The body of a watertight camera pod, five a year, for 2 bar of sea water. z looks ahead from the tilt axis, x runs along it.

- Inside: a 51 x 51 mm camera, mounted on the rear pane. That pane's inner face is at z = -57, and the lens hood ends at z = 97.5.
- Each end is closed by a pane with a spigot 73.4 mm across and 3 mm deep, and a face O-ring in a groove from 75.6 to 82.8 mm diameter. Rods outside pull the panes together.
- At +x the pod turns on a fixed hollow stub, 11.7 mm across. Its two O-rings, for a 12 mm bore, lie between x = 37.6 and 42.7 and enter from outside.
- At -x a 12 mm drive stub ends 40.2 mm from the pod's axis. No water may pass there.

A 51 mm square is 72.1 mm across its corners, which points to 3 inch pipe. In PVC, schedule 80 is 88.9 mm outside and may be as narrow as 71.6 mm inside, so it is bored through to 73.7 mm, for the camera and the panes' spigots. That leaves 7.6 mm of wall, stressed to 0.2 x 44.5 / 7.6 = 1.2 MPa.

The thick wall has two more uses. Its end faces are wide enough for the O-rings, and at +x it forms the 12 mm running bore for both of the stub's rings, which take up 5.1 mm of it. A 90 degree countersink, 14.2 mm across, leads the rings in without cutting them.

At -x the 12 mm hole is blind. It stops 40 mm from the axis, and 3.1 mm of unbroken wall keep the water out without a seal.

The tube runs from z = -60 to 101, so the front pane's spigot clears the lens hood by 0.5 mm.

The model, in CadQuery:

```python
"""Pod tube. The trunnion's O-rings enter at +x, from outside, through a countersink."""

import cadquery as cq

EDGE = 0.5

SHAFT_D = 12
POD_D, POD_BORE, POD_BACK, POD_FRONT = 88.9, 73.7, -60, 101
SHAFT_FLOOR = 40  # the drive stub stands in a blind hole of the tube
TRUNNION_SINK = 14.2

tube = (
    cq.Workplane("XY", origin=(0, 0, POD_BACK))
    .circle(POD_D / 2)
    .circle(POD_BORE / 2)
    .extrude(POD_FRONT - POD_BACK)
    .faces("|Z")
    .edges()
    .chamfer(EDGE)
)
tube = (
    tube.copyWorkplane(cq.Workplane("YZ", origin=(POD_D / 2, 0, 0)))
    .pushPoints([(0, 0)])
    .cskHole(SHAFT_D, TRUNNION_SINK, 90, depth=POD_D / 2)
)
tube = (
    tube.copyWorkplane(cq.Workplane("YZ", origin=(-POD_D / 2, 0, 0)))
    .circle(SHAFT_D / 2)
    .cutBlind(POD_D / 2 - SHAFT_FLOOR)
)

result = tube
```
